A welding cart needs an upright wall along its bay, to carry control boxes and tie the deck to the top frame 617 mm above. The frame is 874 mm long, and a rear panel closes it 437 mm behind the middle. All boxes hang on the left; on the right a power source, shorter than the wall, stands 10 mm away.

Measured from the middle of the length and from the deck:
- controller, 6 kg, centre of mass about 62 mm off the wall: four M6 at 342 and 82 mm forward, 328 and 548 mm up
- brake release, 1.4 kg: two M6 at 35 and 145 mm rearward, 513 mm up
- relay: two M4 at 395 mm rearward, 353 and 423 mm up
- two leads with plugs: 44 mm clear inside a 3 mm thick grommet wall, 340 mm rearward, 220 mm up

200 a year, in a dusty workshop.

The wall carries little: the controller's moment is 6 x 9.81 x 0.062 = 3.6 N m. A 2 mm S235 sheet does it, laser-cut with every hole in one setting and folded twice.

Both upright ends turn 18 mm to the left and stiffen the free edges. Turned right, they would reach past the 10 mm gap and across the power source's ends. Screws enter from the right, as button heads 3.3 mm high still clear the power source. The sheet is 866 mm long, which leaves 4 mm to the rear panel. It is 617 mm high with plain top and bottom edges, to be welded to rails and deck.

M6 holes are 6.6 mm, M4 holes 4.5 mm, and the leads pass a 50 mm hole that takes the grommet. Five 10 mm holes stand in a row near the front edge.

CAD program (OpenSCAD, mm):

```openscad
// Divider.

$fn = 96;

CLEAR_M4 = 4.5;
CLEAR_M6 = 6.6;
CART_L = 880;
TABLE_Z = 850;
TOP_T = 6;
DECK_T = 4;
RAIL = 35;
RAIL_R = 4;
POST_T = 3;
CASTOR_H = 143;
CASTOR_PAD_T = 10;
FRAME_L = CART_L - 2 * POST_T;
// the undersides of the two frames
LOW_Z = CASTOR_H + CASTOR_PAD_T;
HIGH_Z = TABLE_Z - TOP_T - RAIL;
DECK_Z = LOW_Z + RAIL + DECK_T;
BAY_H = HIGH_Z - DECK_Z;
DIVIDER_T = 2;
DIVIDER_LIP = 18;
DIVIDER_HOLE = 10;
DIVIDER_HOLE_Y = -411;
DIVIDER_HOLE_Z = [47, 85, 123, 198, 236];
CABLE_HOLE = 50;
PANEL_CABLE_AT = [[-55, 580], [60, 480]];  // the rear panel's holes, across and up from the floor, the first at the relay's height
DIVIDER_CABLE_AT = [340, 220];  // this wall's, rearward and up from the deck
CONTROLLER_Y = -212;
CONTROLLER_Z = 630;
CONTROLLER_SCREWS = [260, 220];
RELAY_Y = 395;
RELAY_SCREWS = 70;
RELEASE_Y = 90;
RELEASE_Z = 705;
RELEASE_SCREWS = 110;

DIVIDER_L = FRAME_L - 2 * RAIL_R;

t = DIVIDER_T;
end = DIVIDER_L / 2;
eps = 0.01;

// A hole through the wall, along x.
module bore(d, y, z) {
    translate([-t - eps, y, z])
        rotate([0, 90, 0])
            cylinder(d = d, h = t + 2 * eps);
}

// The channel's outline, moved in by inset, with its two corners at the wall rounded.
module outline(inset, lip) {
    hull() {
        for (side = [-1, 1])
            translate([-2 * t, side * (end - 2 * t)])
                circle(r = 2 * t - inset);
        translate([-lip, inset - end])
            square([lip - 2 * t, 2 * (end - inset)]);
    }
}

difference() {
    linear_extrude(height = BAY_H)
        difference() {
            outline(0, DIVIDER_LIP);
            outline(t, DIVIDER_LIP + 1);
        }

    for (z = DIVIDER_HOLE_Z)
        bore(DIVIDER_HOLE, DIVIDER_HOLE_Y, z);

    for (y = [-1, 1], z = [-1, 1])
        bore(CLEAR_M6,
             CONTROLLER_Y + y * CONTROLLER_SCREWS[0] / 2,
             CONTROLLER_Z - DECK_Z + z * CONTROLLER_SCREWS[1] / 2);

    for (side = [-1, 1]) {
        bore(CLEAR_M6, RELEASE_Y + side * RELEASE_SCREWS / 2, RELEASE_Z - DECK_Z);
        bore(CLEAR_M4, RELAY_Y, PANEL_CABLE_AT[0][1] - DECK_Z + side * RELAY_SCREWS / 2);
    }

    bore(CABLE_HOLE, DIVIDER_CABLE_AT[0], DIVIDER_CABLE_AT[1]);
}
```
